Lower shell of the closed rear handle on a 14.8 kg mains tool; 3,000 a year. Datum: centre of the motor housing's rear face, x rearward, z up. It meets the upper shell at z = 0; the ground is at z = -72.

It must hold, at (x, y):
- the housing's collar, 72 mm wide, 35 mm deep and 6 mm long, with a 28 mm wide lip 3.15 mm behind the face;
- five 3.5 mm screws up into the upper shell: (13, ±32), (126, 19), (78, -94), (128, -68);
- a switch, 17 x 44 x 18 mm, front at (115, -30), its trigger 16 mm forward, its 6 mm lock button downward at (123.5, -12);
- a controller tray on 2.9 mm screws at (13.5, -12), (73.5, 24), (73.5, -82);
- a 6.3 mm cord leaving at (138, -89) through an 11 mm guard, with a clamp at x = 124, screws 14 mm apart;
- an earth connector, 18.6 x 13.1 mm, at (107, -91), underside z = -13.

Motor cooling air enters here.

PA6-GF30 is stiff and tough enough to carry the tool by, and the V0 grade resists fire round mains parts. Injection moulding forms all the seats in one shot.

The shell opens straight along z, without slides. Walls are 2.5 mm with 1 degree of draft, and bosses and ribs taper too. The inside corners at the front wall are rounded by half a wall, to spare the loaded roots.

At the housing the shell is about 41 mm deep, and it falls to 17 mm at the handle. The bar behind the opening is 28 mm wide, and 34 mm high with both shells, which a gloved hand can close round.

The front wall drops over the collar and sits behind its lip, so the housing holds the handle without screws of its own. A groove round the rim takes the upper shell's tongue.

Ribs cradle switch and connector, and another backs the cord under its clamp. Screw heads sit in deep wells. Ten slots in the underside let the air in.

CAD program (CadQuery, mm):

```python
"""Lower grip."""

import math
import cadquery as cq


def both_sides(half):
    return half + [(u, -v, *r) for u, v, *r in reversed(half) if v]


WALL = 2.5
SCOOPS, SCOOP_R = [(y * 44, z * 41) for y in (1, -1) for z in (1, -1)], 19
COLLAR_H = 35
COLLAR = both_sides([(36, 0), (34, 18, 6), (18, COLLAR_H, 6), (-18, COLLAR_H, 6), (-34, 18, 6), (-36, 0)])
GRIP_H = 41.2
GRIP_T = 17
GRIP_ROUND = 7
GRIP_DRAFT = 1
GRIP_L = 138
TONGUE = 1.5  # locates the halves on each other
GRIP_PLAN = [(0, GRIP_H), (0, -GRIP_H), (15, -GRIP_H, 18), (36, -103, 22), (GRIP_L, -106.5, 9), (GRIP_L, 30, 12), (50, GRIP_H, 80)]
WINDOW = [(72, -74, 12), (110, -76, 12), (110, 10, 12), (74, 12, 12)]
VENTS = [(45, y) for y in range(-63, 19, 9)]
GRIP_SCREWS, GRIP_SCREW_Z = [(13, 32), (13, -32), (126, 19), (78, -94), (128, -68)], -4
SWITCH_X, SWITCH_Y, SWITCH_DEEP, SWITCH_L, SWITCH_T = 115, -30, 17, 44, 18
TRIGGER_L = 38
TRIGGER_T = 14
LOCK_AT = (SWITCH_DEEP / 2, 18)
LOCK_D = 6
CORD_Y, CORD_D, GUARD_D = -89, 6.3, 11
CLIP_X, CLIP_SPAN, CLIP_SEAT, CLIP_BITE = 124, 14, 2.4, 0.9  # the loose clip lies on the cord, its underside 2.4 from the cord's axis; its screws pull it down by the bite, onto the bosses
JOINT_AT, JOINT_FLOOR, JOINT_L, JOINT_W = (107, -91), -13, 18.6, 13.1  # the cord's earth core ends in a lever connector
CLIP_SCREWS = [(CLIP_X, CORD_Y + side * CLIP_SPAN / 2) for side in (1, -1)]
TRAY_SCREWS = [(13.5, -12), (73.5, 24), (73.5, -82)]


def outline(points):
    """A wire from corners, rounded where they have a radius."""
    wire = cq.Wire.makePolygon([cq.Vector(*p[:2]) for p in points], close=True)
    for u, v, radius in (p for p in points if len(p) == 3):
        corner = min(wire.Vertices(), key=lambda vertex: (vertex.Center() - cq.Vector(u, v)).Length)
        wire = wire.fillet2D(radius, [corner])
    return wire


def grown(points, by):
    return outline(points).offset2D(by, "intersection")[0] if by else outline(points)


def drafted(plane, wire, length, draft=0):
    """A wire extruded from the plane, narrowing by the draft."""
    prism = cq.Solid.extrudeLinear(cq.Face.makeFromWires(wire), cq.Vector(0, 0, length), draft)
    return cq.Workplane(obj=prism.moved(plane.location))


def bosses(z, places, d, length, draft):
    """Round bosses, d across at the height z, which narrow upward by the draft."""
    cone = cq.Solid.makeCone(d / 2, d / 2 - length * math.tan(math.radians(draft)), length)
    return cq.Workplane(origin=(0, 0, z)).pushPoints(places).eachpoint(lambda at: cone.moved(at), True)


def cored(z, places, d, depth):
    return bosses(z, places, d, depth, 0.5)


def creases(body):
    """The edges at which two faces meet at an angle."""

    def angle(edge):
        normals = [face.normalAt(edge.positionAt(0.5)) for face in edge.ancestors(body.val(), "Face")]
        return normals[0].getAngle(normals[-1])

    return body.edges().filter(lambda e: angle(e) > math.radians(10))


def grip_height(x, y):
    """The grip falls from the motor housing's height to the handle's, rearward and toward the cord."""
    ease = lambda t: (1 + math.cos(math.pi * min(max(t, 0), 1))) / 2
    return GRIP_T + (GRIP_H - GRIP_T) * ease((x - 30) / 60) * ease((-y - 25) / 100)


def grip_body(inset):
    """The grip half as a solid, drawn above the parting, or with an inset the room in it."""
    roof = cq.Face.makeSplineApprox(
        [[cq.Vector(x, y, grip_height(x, y) - 1.1 * inset) for x in range(-15, 151, 15)] for y in range(-125, 56, 20)],
        tol=0.05,
    )
    body = (
        drafted(cq.Plane.XY(), grown(GRIP_PLAN, -inset), 45, GRIP_DRAFT)
        .cut(drafted(cq.Plane.XY((0, 0, 45)), grown(WINDOW, inset + 0.8), -46, GRIP_DRAFT))
        .cut(cq.Workplane(obj=cq.Solid.extrudeLinear(roof, cq.Vector(0, 0, 40))))
    )
    top = body.faces("%BSPLINE").sort(lambda f: f.Area())[-1]
    body = top.edges().filter(lambda e: e.Center().x > inset + 1.5).fillet(GRIP_ROUND - inset)
    # the motor housing's scoops run out here
    scoop_r = SCOOP_R + 0.8 + inset
    body = body.cut(cq.Workplane("YZ", origin=(-1, 0, 0)).pushPoints(SCOOPS[:1]).circle(scoop_r).extrude(GRIP_L + 1))
    body = body.cut(cq.Workplane("YZ").pushPoints(SCOOPS[2:3]).sphere(scoop_r))
    if inset:
        body = creases(body).filter(lambda e: e.Center().z > 1).fillet(WALL / 2)  # the inside corners at the scoops and the front wall
    return body


# Bosses and ribs inside
ribs = cq.Workplane(origin=(0, 0, 17))
inside = (
    cq.Workplane()
    .union(bosses(0, GRIP_SCREWS, 11, 42, -0.5))
    # cradle for the switch
    .union(
        ribs.pushPoints([(SWITCH_X + 9, SWITCH_Y + way * (SWITCH_L / 2 + 1)) for way in (1, -1)])
        .rect(26, 1.6)
        .extrude(-(17 - SWITCH_T / 2 + 2), taper=0.5)
    )
    .union(
        ribs.pushPoints([(SWITCH_X + 9, SWITCH_Y + way * SWITCH_L / 4) for way in (1, -1)])
        .rect(26, 1.6)
        .extrude(-(17 - TRIGGER_T / 2 - 0.5), taper=0.5)
    )
    .cut(
        cq.Workplane(origin=(SWITCH_X + SWITCH_DEEP / 2, SWITCH_Y, 0))
        .box(SWITCH_DEEP + 0.2, SWITCH_L, SWITCH_T + 0.1)
    )
    .union(bosses(0, TRAY_SCREWS, 6, 42, -0.5))
    .union(bosses(CLIP_BITE - CLIP_SEAT, CLIP_SCREWS, 6, 20, -0.5))
    # the clip presses the cord on this rib
    .union(ribs.pushPoints([(CLIP_X, CORD_Y)]).rect(2, CLIP_SPAN - 4).extrude(-(17 - CORD_D / 2), taper=0.5))
    # cradle for the earth connector
    .union(ribs.pushPoints([JOINT_AT]).rect(JOINT_L + 4, 1.6).extrude(-(17 + JOINT_FLOOR + 2), taper=0.5))
    .union(ribs.pushPoints([JOINT_AT]).rect(1.6, JOINT_W + 4).extrude(-(17 + JOINT_FLOOR + 2), taper=0.5))
    .cut(
        cq.Workplane(origin=(*JOINT_AT, 0))
        .box(JOINT_L + 0.2, JOINT_W + 0.2, -JOINT_FLOOR, centered=(True, True, False))
    )
    .cut(cored(0, TRAY_SCREWS, 2.4, 14))
    .cut(cored(CLIP_BITE - CLIP_SEAT, CLIP_SCREWS, 2.4, 14))
    .intersect(
        grip_body(WALL / 2).union(cq.Workplane(origin=(CLIP_X, CORD_Y, 0)).box(8, CLIP_SPAN + 8, 6))
    )
)

half = grip_body(0).cut(grip_body(WALL)).union(inside)

# Holes from outside
half = (
    half.cut(cq.Workplane(origin=(0, 0, 42)).pushPoints(VENTS).slot2D(17, 4.2).extrude(-22, taper=3))
    .cut(bosses(-GRIP_SCREW_Z, GRIP_SCREWS, 7.4, 40, -0.5))
    .cut(cq.Workplane().pushPoints(GRIP_SCREWS).circle(3.9 / 2).extrude(5))
    .cut(bosses(GRIP_T - 4, [(SWITCH_X + LOCK_AT[0], SWITCH_Y + LOCK_AT[1])], LOCK_D + 0.6, 5, -1))
)

# Notches in the rim
groove = drafted(cq.Plane.XY(), grown(GRIP_PLAN, -WALL / 2 + 0.1), TONGUE + 0.3).cut(
    drafted(cq.Plane.XY(), grown(GRIP_PLAN, -WALL - 0.3), TONGUE + 0.3)
)
half = (
    half.cut(drafted(cq.Plane.YZ((-4, 0, 0)), outline(COLLAR), WALL + 5))
    .cut(
        cq.Workplane(origin=(SWITCH_X - 4, SWITCH_Y, 0))
        .rect(6, TRIGGER_L + 2)
        .extrude(TRIGGER_T / 2 + 0.4, taper=4)
    )
    .cut(cq.Workplane("YZ", origin=(GRIP_L + 1, CORD_Y, 0)).circle(GUARD_D / 2).extrude(-WALL - 2))
    .cut(groove)
)

result = half.mirror("XY")
```
